Hydrogen at 25 bar, 37.5 at proof, has to stay inside each cell; outside this seal is open air. Datum: stack axis, x right, y back, mm.

The seal lies in a groove 1.7 wide between two separate plastic walls. The floor is a flat titanium plate, the roof a soft membrane 0.825 above it, backed by a frame. The groove's centre line is a 52 × 56.5 rectangle, R3, with an R4.5 ear round (0, −34.5) and an R2.5 lobe round (4, 30). Both run straight-sided into the rectangle, with R1.2 blends on the centre line.

The seal must press the membrane against its backing, yet take little of the clamp force: there are 34 in a stack. It is laid by hand and must stay put and centred while the next layers go on. Aim for 15 to 30% squeeze and at most 85% fill. Damp hydrogen, up to 75 °C. 6,800 a year.

A bead 1.1 mm high in 0.825 mm of room is squeezed 25%. It is 1.2 mm wide, with all four edges bevelled 0.3, so it meets plate and membrane on a face only 0.6 mm wide. That keeps the closing force low. Its section is 1.2 × 1.1 − 4 × 0.045 = 1.14 mm², which fills 81% of the groove.

A loop this thin would wander in a groove 0.5 mm wider than itself. Eight pips, two along each side, are 1.8 mm across in the 1.7 mm groove. They wedge the seal in place and centre it. They stop 0.3 mm short of both faces, so they don't add to the sealing face. At a pip's middle the section is 1.14 + 0.6 × 0.5 = 1.44 mm², 3% more than the groove's 1.40, but for only 0.5 mm along it: the excess flows into the free room on either side. With all eight pips, the seal fills 82% of the groove.

The material is FKM, which suits the temperature and the damp gas, compression moulded in one piece with ear and lobe, so there is no joint to leak.

The model, in CadQuery:

```python
"""Cathode seal."""

import cadquery as cq

WAY_OUT = 34.5
LOOP_DEPTH, LOOP_R = 56.5, 3
CATHODE_LOOP = (52, LOOP_DEPTH)
GAS_EAR_R = 4.5
LOBE_OUT, LOBE_ASIDE, LOBE_R = 30, 4, 2.5  # the lobe, off centre, lets the groove's inner wall go in only one way up
SEAL_W, SEAL_BEVEL, SEAL_BLEND = 1.2, 0.3, 1.2
CATHODE_SEAL_H = 1.1
ROOT_R = 0.3
PIP_D, PIP_ASIDE = 1.8, 20  # pips centre a seal, and wedge it in its groove


def oblong(size, radius, height, grow=0):
    """A rounded rectangle, grown all round."""
    return (
        cq.Workplane("XY")
        .rect(size[0] + 2 * grow, size[1] + 2 * grow)
        .extrude(height)
        .edges("|Z")
        .fillet(radius + grow)
    )


def sealed_room(size, ears, height, grow):
    """What a seal's centre line encloses, grown all round: a rounded rectangle, with an ear of the given radius at each place."""
    room = oblong(size, LOOP_R, height, grow)
    for (x, y), ear_r in ears:
        side = 1 if y > 0 else -1
        half_w = ear_r + grow
        ear = (
            cq.Workplane("XY")
            .center(x, y - side * 2 * ear_r)
            .slot2D(4 * ear_r + 2 * half_w, 2 * half_w, 90)
            .extrude(height)
        )
        root_y = side * (size[1] / 2 + grow)
        roots = cq.selectors.BoxSelector(
            (x - half_w - 0.1, root_y - 0.1, -0.1),
            (x + half_w + 0.1, root_y + 0.1, height + 0.1),
        )
        room = room.union(ear).edges("|Z").edges(roots).fillet(max(SEAL_BLEND - grow, ROOT_R))
    return room


def cathode_room(height, grow):
    ears = [((0, -WAY_OUT), GAS_EAR_R), ((LOBE_ASIDE, LOBE_OUT), LOBE_R)]
    return sealed_room(CATHODE_LOOP, ears, height, grow)


loop = CATHODE_LOOP
height = CATHODE_SEAL_H

seal = (
    cathode_room(height, SEAL_W / 2)
    .cut(cathode_room(height, -SEAL_W / 2))
    .faces("<Z or >Z")
    .edges()
    .chamfer(SEAL_BEVEL)
)

# two pips along each side
for dx, dy in [(loop[0], 2 * PIP_ASIDE), (2 * PIP_ASIDE, loop[1])]:
    pips = (
        cq.Workplane("XY", origin=(0, 0, SEAL_BEVEL))
        .rarray(dx, dy, 2, 2)
        .circle(PIP_D / 2)
        .extrude(height - 2 * SEAL_BEVEL)
    )
    seal = seal.union(pips)

result = seal
```
